The front of a robot's wrist camera needs a cover that spreads the light of its LEDs and protects the lens. Its back plane meets the end of a sleeve that is round, 55.8 mm across, with a square back 34 mm wide and about 25.5 mm from the axis. Four spacers with M3 threads end in the same plane, 22.5 mm from the axis at 45, 135, 225 and 315°. A 14 mm lens barrel reaches 2.4 mm past that plane, and a ring of LEDs, 36 mm across, lies 3.6 mm behind it. A glass disc, 20 × 1 mm, closes the view. Expect knocks, dust and splashes. Need: 1,000 a year.

The part has to pass light and survive knocks, and polycarbonate does both. In a milky grade it spreads the LEDs' light over the whole face. Moulding gives the shape in one shot.

It is a shallow cup, 56 mm across and 7 mm high, with walls of 1.7 to 2 mm so that it cools evenly. A square tab with rounded corners fills out the sleeve's back.

In the middle the face is dished by 1 mm, which keeps the window off surfaces it is set down on. The opening widens outward from 15.7 to 16.6 mm and stays out of the lens's view. The glass is glued to the inside, 3 mm from the back plane and 0.6 mm ahead of the barrel.

Four pockets, open to the rim and drafted, take the M3 screws. Their floors are 2 mm thick and rest on the spacers, so tightening doesn't bend the face.

CAD program (CadQuery, mm):

```python
"""Camera bezel. It diffuses the camera's ring light."""

import math

import cadquery as cq

CLEARANCE = {2.5: 2.9, 3: 3.4, 4: 4.5, 5: 5.5, 6: 6.6, 8: 9, 10: 11}
BEZEL = 7
BEZEL_R = 28
CAMERA_WALL = 2
CAMERA_POST_R = 22.5
CAMERA_POSTS = (45, 135, 225, 315)
BEZEL_BACK = (25.5, 34, 3)


def turned(*points):
    """A half section (r, z), turned about the z axis."""
    return cq.Workplane("XZ").polyline(points).close().revolve(360, (0, 0, 0), (0, 1, 0))


def notches(radius, z, half_width, height, draft=3):
    """Drafted screw pockets that are open to the rim."""
    return (
        cq.Workplane("XY", origin=(0, 0, z))
        .polarArray(radius + 10, CAMERA_POSTS[0], 360, len(CAMERA_POSTS))
        .slot2D(20 + 2 * half_width, 2 * half_width)
        .extrude(height, taper=-draft)
    )


def bezel_body(wall):
    """The bezel, or the room a wall inside it. A square tab closes the sleeve's back."""
    reach, width, corner = BEZEL_BACK
    top = BEZEL - wall
    rim = BEZEL_R - wall
    side = math.hypot(0.3, top)
    body = turned(
        (0, 0),
        (rim, 0),
        # 1 mm chamfer at the rim
        (rim - 0.3 + 0.3 / side, top - top / side),
        (rim - 0.3 - 1, top),
        (14 + wall / 2, top),
        (13 + wall / 2, top - 1),
        (0, top - 1),
    )
    outline = cq.Sketch().rect(10 - wall, width - 2 * wall).vertices().fillet(corner - wall)
    tab = (
        cq.Workplane("XY", origin=(wall - reach - 0.2 + (10 - wall) / 2, 0, 0))
        .placeSketch(outline)
        .extrude(top, taper=2.5)
    )
    # The back is flat and leans inward
    back = cq.Plane(origin=(wall - reach, 0, 0), xDir=(0, 1, 0), normal=(1, 0, -0.04))
    front = cq.Workplane(back).rect(100, 100).extrude(100)
    return (
        body.union(tab)
        .intersect(front)
        .cut(notches(CAMERA_POST_R, 0 if wall else 2, 3.3 + wall * 0.8, 10))
    )


screw_holes = (
    cq.Workplane("XY")
    .polarArray(CAMERA_POST_R, CAMERA_POSTS[0], 360, len(CAMERA_POSTS))
    .circle(CLEARANCE[3] / 2)
    .extrude(2)
)

bezel = (
    bezel_body(0)
    .cut(bezel_body(CAMERA_WALL))
    .cut(turned((0, 0), (7, 0), (8.5, BEZEL), (0, BEZEL)))
    .cut(screw_holes)
)

result = bezel
```
